A gear sector has to turn a hoop about their common pivot, and this part ties the two together. Datum: joint centre, z out along the pivot, x along the hoop, y across it.

- Hoop end: 10 mm wide in y, from z = 52 to 58.8, starting at x = -8 and running on forward. It has an M2.5 thread along y at x = 6.5, z = 55.4.
- Pivot pin: 6 mm, along z through everything.
- Sector: flat face at z = 41, straight back edge at y = 6, and 3.2 mm holes at x = ±5, y = -5.5.
- The ring's pad begins at z = 59.2.

Peak torque is 6.7 N m in either direction. Any gap there adds play to the joint, so keep each one below 0.1 mm. Make 20 for the year.

Torque should pass through faces, with the screws only clamping. The block is 18 by 18 mm, milled from square 6061-T6 bar in three set-ups, and ends at z = 57.8, clear of the pad.

A slot 10.06 mm wide straddles the hoop over 18 mm of length. At 6.7 N m the hoop presses on opposite ends of the two cheeks, about 12 mm apart, with 560 N each. A cheek is 3.97 mm thick and loaded about 2.9 mm up over half its length: 560 × 2.9 / (9 × 3.97² / 6) = 69 MPa, well under 6061's yield.

On the sector's side a 2 mm ledge stands 0.05 mm behind its back edge and keys it in both directions. Two M3 threads, 7 mm deep, pull the sector against the face. The pin's bore is 6.02 mm. One cheek has a clearance hole for the M2.5 screw into the hoop.

CAD program (build123d, mm):

```python
"""Drive block."""

from build123d import *

CLEAR = {2: 2.2, 2.5: 2.7, 3: 3.2}  # ISO 273, fine
TAP_DRILL = {2: 1.6, 2.5: 2.05, 3: 2.5}
LEAD_IN = 0.3
HOOP_W = 10
HOOP_INNER_FLAT = 52
LOCK_AT = 55.4
PIVOT_BORE = 6.02
SECTOR_AT = 37
SECTOR_W = 8
SECTOR_BACK = 6
SECTOR_SCREWS = [(-5, -5.5), (5, -5.5)]
BLOCK_X, BLOCK_HALF, BLOCK_TOP, BLOCK_LEDGE = (-8, 10), 9, 57.8, 2
BLOCK_SLOT, LEDGE_AT = HOOP_W + 0.06, SECTOR_BACK + 0.05
BLOCK_SCREW_AT, BLOCK_TAPPED, BLOCK_DRILLED = 6.5, 7, 8.5
UP = (Align.CENTER, Align.CENTER, Align.MIN)


def section(*points):
    """The half section of a round piece, as (radius, z)."""
    with BuildSketch(Plane.XZ) as half:
        with BuildLine():
            Polyline(*points, close=True)
        make_face()
    return half.sketch


def blind_hole(d, tapped, drilled):
    """A tapped blind hole down from z = 0: thread, tap drill and the drill's point."""
    core = TAP_DRILL[d] / 2
    with BuildPart(mode=Mode.PRIVATE) as hole:
        revolve(section((0, 0), (d / 2, 0), (d / 2, -tapped), (core, -tapped), (core, -drilled), (0, -drilled - 0.6 * core)))
    return hole.part


SECTOR_FACE = SECTOR_AT + SECTOR_W / 2

tapped = blind_hole(3, BLOCK_TAPPED, BLOCK_DRILLED)
length, middle = BLOCK_X[1] - BLOCK_X[0], sum(BLOCK_X) / 2
with BuildPart() as block:
    with Locations((middle, 0, SECTOR_FACE)):
        Box(length, 2 * BLOCK_HALF, BLOCK_TOP - SECTOR_FACE, align=UP)
    with Locations((middle, BLOCK_HALF, SECTOR_FACE)):
        Box(length, BLOCK_HALF - LEDGE_AT, BLOCK_LEDGE, align=(Align.CENTER, Align.MAX, Align.MAX))  # keys the sector
    with Locations((middle, 0, HOOP_INNER_FLAT)):
        Box(length, BLOCK_SLOT, HOOP_W, align=UP, mode=Mode.SUBTRACT)  # straddles the hoop
        with Locations((-middle, 0)):
            CounterSinkHole(PIVOT_BORE / 2, PIVOT_BORE / 2 + LEAD_IN, 14, 90)
    with Locations(*[Plane((*p, SECTOR_FACE), z_dir=(0, 0, -1)) for p in SECTOR_SCREWS]):
        add(tapped, mode=Mode.SUBTRACT)
    with Locations(Plane((BLOCK_SCREW_AT, -BLOCK_HALF, LOCK_AT), z_dir=(0, -1, 0))):
        Hole(CLEAR[2.5] / 2, BLOCK_HALF)

result = block.part
```
